This part carries the head of a small toy robot out from its body, and serves twice in each robot, so 40,000 are needed a year. With the datum at the centre of its underside, one upright neighbour stands 18 mm behind and is held by M4 screws at x ±8, 3.5 mm below the datum; another stands 18 mm in front, with M4 screws at x ±8, 5.5 mm above it; a third lies against the underside, held by M4 screws through x ±8 on the centre line. Children drive the end screws from the neighbours' side and cannot hold a nut behind them, and the robot's front support pushes up with as much as 4 N, 38 mm out from the rear neighbour.

Two parallel faces at different heights with a level face between them make a Z: a web with one flange down and one up. Since no nut can be held, the flanges are tapped. That sets the thickness: 2 mm of 5052-H32 gives 2.9 turns of M4.

The load hardly matters. At the web's rear row of holes the moment is 4 N × 28 mm = 112 N mm. The metal left there is 24 − 3 × 4.2 = 11.4 mm wide, so the stress is about 15 MPa.

The web has nine clearance holes on the 8 mm grid and each flange three threads, so the part also serves in other builds. At 40,000 a year it is stamped, with both flanges bent in the die at an inside radius of one thickness. Drilling and tapping follow, so that bending cannot distort the threads.

CAD program (CadQuery, mm):

```python
"""Bracket."""

import cadquery as cq

GRID = 8
HOLE_D = 4.2
M4 = 4
CORNER_R = 2
STRIP_W = 3 * GRID
BRACKET_L, FLANGE_H, FLANGE_HOLE = 36, 9.5, 5.5
BRACKET_T = 2  # for the M4 threads in the flanges; bent at a radius of one thickness


def make_bracket():
    bend = 2 * BRACKET_T
    end = BRACKET_L / 2
    half = end - bend

    # the bent strip in side view: one flange up at -y, one down at +y
    bracket = (
        cq.Workplane("YZ")
        .moveTo(-end + BRACKET_T, FLANGE_H)
        .lineTo(-end, FLANGE_H)
        .lineTo(-end, bend)
        .tangentArcPoint((-half, 0), relative=False)
        .lineTo(half, 0)
        .tangentArcPoint((end - BRACKET_T, -BRACKET_T), relative=False)
        .lineTo(end - BRACKET_T, BRACKET_T - FLANGE_H)
        .lineTo(end, BRACKET_T - FLANGE_H)
        .lineTo(end, BRACKET_T - bend)
        .tangentArcPoint((half, BRACKET_T), relative=False)
        .lineTo(-half, BRACKET_T)
        .tangentArcPoint((-end + BRACKET_T, bend), relative=False)
        .close()
        .extrude(STRIP_W / 2, both=True)
        .edges("|Y and (<Z or >Z)")
        .fillet(CORNER_R)
    )

    holes = cq.Workplane("XY").rarray(GRID, GRID, 3, 3).circle(HOLE_D / 2).extrude(BRACKET_T)
    bracket = bracket.cut(holes)

    for s in (1, -1):
        z = BRACKET_T / 2 - s * (FLANGE_HOLE - BRACKET_T / 2)
        taps = (
            cq.Workplane("XZ", origin=(0, s * end, z))
            .rarray(GRID, 1, 3, 1)
            .circle(M4 / 2)
            .extrude(s * bend)
        )
        bracket = bracket.cut(taps)
    return bracket


result = make_bracket()
```
